Inside the robot's elbow, a hub has to connect the gear to the output flange and carry the output bearing's inner ring. z = 0 is the face that the flange bears on.

The bearing is 70 bore, 13 wide, and its ring may be up to 0.075 narrower. It starts at z = 0, and the flange's boss overlaps it. The gear's boss lies at z = 19: Ø70, eight M10 threads on a 50 circle, two 6 mm dowel holes on a 58 circle, opposite each other and each midway between two threads. The flange has holes to match, and you hold the dowels for both. Flange and gear each have a Ø32 pilot that enters you, 8 and 3 mm long. An O-ring round the flange's pilot seals the grease in against your bore. Cables run through the middle. Behind the bearing a ring with a Ø90 bore surrounds you. The bearing's outer ring begins at Ø85, and you mustn't touch it, as it doesn't turn with you.

Torque is 380 Nm rated and 800 at peak, in both directions, plus about 80 Nm of tilt. It runs next to the gear's grease. We need 100 a year.

The bearing's ring must be clamped hard, yet its width varies by more than any useful clamping allowance. So the hub is turned from 42CrMo4 and its bearing seat ground to suit one measured bearing: 0.02 mm shorter than that ring, nominally 12.98. The flange then nips the ring before it lands on the hub. Hub and bearing stay together as a pair.

The seat is Ø70.012, a light press. Behind it a Ø76 shoulder backs the ring by 3 mm all round, and ends 4.5 mm short of the outer ring. The hub is 19 long with a Ø32 bore that centres both pilots and seals on the O-ring.

Eight Ø11 holes let M10 screws draw flange, hub and gear together. At about 37 kN each and a friction of 0.15 they carry 8 × 37 × 0.15 × 25 ≈ 1100 Nm, above the 800 Nm peak. Two 6 mm dowels, pressed into reamed holes in the hub, back them up. Steel takes that clamping without settling.

The model, in FreeCAD:

```python
"""Elbow output hub. Here the face that the flange bears on lies at z = 3, and the gear's boss at z = 22: all heights are 3 more than in the brief."""

import math
import FreeCAD as App
import Part
from FreeCAD import Vector

race = (70, 100, 13)  # crossed roller bearing CRBH 7013
race_z = 3  # behind the lip of its cap
abutment = 3  # height of the shoulders that clamp its rings
boss_z = 22  # face of the cup's boss
boss_pcd = 50  # eight screws draw output flange, hub and boss together
boss_screw = (10, 45)
boss_dowel = (6, 40)
boss_dowel_pcd = 58
pilot = 32
NIP = 0.02  # the hub's seat is ground so much shorter than its own bearing's inner ring measures, within 0.01
BEARING_FIT = 0.012
LEAD_IN = 0.6
CLEAR = {2.5: 2.9, 3: 3.4, 4: 4.5, 5: 5.5, 6: 6.6, 8: 9, 10: 11, 12: 13.5}

race_end = race_z + race[2]


def polar(radius, degrees):
    return radius * math.cos(math.radians(degrees)), radius * math.sin(math.radians(degrees))


def bolt_circle(pcd, count, z, start=0):
    return [Vector(*polar(pcd / 2, start + 360 * k / count), z) for k in range(count)]


def chamfered(points):
    """The corners of an outline; a third number is the chamfer on that corner."""
    out = []
    for k, (u, v, *size) in enumerate(points):
        if not size:
            out.append((u, v))
            continue
        for other in (points[k - 1], points[(k + 1) % len(points)]):
            share = size[0] / math.dist((u, v), other[:2])
            out.append((u + (other[0] - u) * share, v + (other[1] - v) * share))
    return out


def section(points):
    """The half section of a turned piece, as radii and heights."""
    corners = [Vector(u, 0, v) for u, v in chamfered(points)]
    return Part.Face(Part.makePolygon(corners + corners[:1]))


def boss_places(z):
    return bolt_circle(boss_pcd, 8, z, 22.5)


def boss_dowel_places(z):
    """Two dowels stand in the hub, each between two screws, and reach into the output flange and the cup's boss."""
    return bolt_circle(boss_dowel_pcd, 2, z)


def boss_ways(z0, z1):
    """For the screws and dowels, through the output flange or the hub."""
    start, length = z0 - 1, z1 - z0 + 2
    screws = [Part.makeCylinder(CLEAR[boss_screw[0]] / 2, length, place) for place in boss_places(start)]
    dowels = [Part.makeCylinder(boss_dowel[0] / 2, length, place) for place in boss_dowel_places(start)]
    return screws + dowels


def hub_seat():
    """Diameter, from and to of the output bearing's ground seat."""
    return race[0] + BEARING_FIT, race_z, race_end - NIP


def output_hub_section():
    (d, z0, z1), bore, shoulder = hub_seat(), pilot / 2, race[0] / 2 + abutment
    return [(bore, z0, LEAD_IN), (d / 2, z0, 0.4), (d / 2, z1), (shoulder, z1, 0.2), (shoulder, boss_z, 0.3), (bore, boss_z, LEAD_IN)]


hub = section(output_hub_section()).revolve(Vector(0, 0, 0), Vector(0, 0, 1), 360)
hub = hub.cut(boss_ways(race_z, boss_z))

result = hub
Part.show(result)
```
